This part brings cooling water to the back of a spot welding cap, while the spent water returns around its outside. Distances run from the cap's working face. The cap's inner floor is at 8 mm, and the nose of the electrode shank at 11.5 mm. An 8 mm bore runs from there to 213 mm, where a 6.05 mm seat begins and continues to 244 mm. Feed water enters the seat through a 5 mm cross hole centred at 222 mm. Return water leaves through another, centred at 212 mm. About 4 l/min flows at up to 6 bar. Caps are changed often, with the part left in place. 300 are needed a year.

Feed and return share one bore, so the part is a thin tube with water on both sides. I saw it from drawn copper tube, 6 mm outside and 5 mm inside. That gives 19.6 mm² for the feed and 22 mm² around it for the return, so neither chokes the other. At 4 l/min the feed runs at 3.4 m/s.

The tube reaches from 15 to 219 mm, 204 mm in all. Its rear end sits 6 mm deep in the seat, bonded there, and stops 0.5 mm short of the feed hole. Where the return hole cuts into the seat, 4.5 mm of bond is left, enough to part the two flows at this low pressure.

The front end stands 7 mm off the cap's floor, which leaves the water room to turn. It also lies 3.5 mm inside the shank's nose, so a cap change can't knock it.

CAD program (CadQuery, mm):

```python
"""Water tube."""

import cadquery as cq

FEED_X = 222
WATER_TUBE_D = 6
WATER_TUBE = (15, FEED_X - 3)

result = (
    cq.Workplane("XY", origin=(0, 0, WATER_TUBE[0]))
    .circle(WATER_TUBE_D / 2)
    .circle((WATER_TUBE_D - 1) / 2)
    .extrude(WATER_TUBE[1] - WATER_TUBE[0])
)
```
